A humanoid robot's upper body turns on its pelvis. This part joins the waist drive's output to the pelvis below. Datum: the output's face is z = 0, on the turning axis; angles count from the robot's left, and 90° is its back.

- Output: centring recess 16 mm wide and 2 mm deep; six M4 threads on a 27 mm circle, from 30°.
- Pelvis at z = -92: pilot 35.9 mm wide, 2.5 mm high; four M5 screws from below on a 49 mm circle, from 45°.
- The torso's plate has a 44 mm bore and its underside at z = -7. Four M4 countersunk screws in it, on a 62 mm circle from 45°, must stay within reach of a hex key with a 20 mm short leg.
- An 8 mm pin in that plate, at radius 28 and 90°, reaches to z = -18.5. It swings 45° each way, and must be stopped just beyond.
- Load: 54 N m of torsion, 100 N m of bending.
- Dry indoor use; 40 a year.

All main faces are round about one axis, so I turn it from 6061 bar and mill the rest. A 37 mm boss, 8.5 mm long, passes through the plate's bore. Below it the body widens to 60 mm, which leaves a 12 mm wall round the 36 mm bore for the M5 threads. The bore fits the pelvis's pilot, and also takes the heads of the six M4 screws under a 12 mm top.

The stop needs no extra piece. Down to z = -19.5, the body is cut back to a 47 mm core, 0.5 mm clear of the pin, over a sector whose ends stop the pin at 48° each way. Four 14 mm scallops, down to z = -27, let the key reach the countersunk screws.

The boss with its six holes is the weakest section: 100 N m / 4,460 mm³ = 22 MPa, which 6061 bears easily.

The model, in CadQuery:

```python
"""Waist column. The tube under a joint module's output, whose face is z = 0."""

import math
import cadquery as cq


def polar(r, angle):
    return r * math.cos(math.radians(angle)), r * math.sin(math.radians(angle))


def circle_of(d, count, start=0):
    """Places of a bolt circle."""
    return [polar(d / 2, start + 360 * k / count) for k in range(count)]


LEAD_IN = 0.5
SLIP = 0.08
CLEAR = 4.5  # ISO 273 clearance hole, M4
PITCH = 0.8  # M5
PIN_D = 8
SPIGOT_D = 16
SPIGOT_L = 1.5
HUB_D = 37
FLANGE_SCREWS = circle_of(27, 6, 30)
SHAFT_BORE = 9
COLUMN_BORE = 36
COLUMN_TOP = 12

d, boss, length, edge, m, bolts = 60, 8.5, 92, 5, 5, circle_of(49, 4, 45)
r, angle, collar, depth = 28, 48, 60, 19.5

shaft_r = (SHAFT_BORE + 2) / 2
spigot_r = (SPIGOT_D - SLIP) / 2
hub_r = HUB_D / 2
bore_r = COLUMN_BORE / 2

part = (
    cq.Workplane("XZ")
    .polyline([
        (shaft_r, SPIGOT_L),
        (spigot_r - 0.3, SPIGOT_L), (spigot_r, SPIGOT_L - 0.3),
        (spigot_r, 0),
        (hub_r - LEAD_IN, 0), (hub_r, -LEAD_IN),
        (hub_r, -boss),
        (collar / 2 - edge, -boss), (collar / 2, -boss - edge),
        (d / 2, -length + LEAD_IN), (d / 2 - LEAD_IN, -length),
        (bore_r + LEAD_IN, -length), (bore_r, -length + LEAD_IN),
        (bore_r, -COLUMN_TOP),
        (shaft_r, -COLUMN_TOP),
    ])
    .close()
    .revolve(360, (0, 0, 0), (0, 1, 0))
)

part = part.cut(cq.Workplane("XY").pushPoints(FLANGE_SCREWS).circle(CLEAR / 2).extrude(-COLUMN_TOP))

# Blind threads for screws whose tips end 2 * m above the lower face
thread = 2 * m + math.ceil(6.4 * PITCH) / 2
part = part.cut(
    cq.Workplane("XY", origin=(0, 0, -length)).pushPoints(bolts).circle(m / 2).extrude(thread)
)

# The stop: a lug beside the pin's path, its inside corners rounded
apex, (u, v) = -PIN_D / 2 / math.sin(math.radians(angle)), polar(60, 90 - angle)
lug = (
    cq.Workplane("XY")
    .polyline([(0, apex), (-u, apex + v), (-60, -60), (60, -60), (u, apex + v)])
    .close()
    .extrude(-depth)
)
stop = (
    cq.Workplane("XY")
    .circle((2 * r - PIN_D - 1) / 2)
    .extrude(-depth)
    .union(lug)
    .edges("|Z")
    .filter(lambda e: math.hypot(e.Center().x, e.Center().y) < collar / 2)
    .fillet(4.5)
)
part = part.cut(cq.Workplane("XY").circle((collar + 6) / 2).extrude(-depth).cut(stop))

# reliefs for the key
part = part.cut(cq.Workplane("XY").pushPoints(circle_of(68, 4, 45)).circle(14 / 2).extrude(-27))

result = part
```
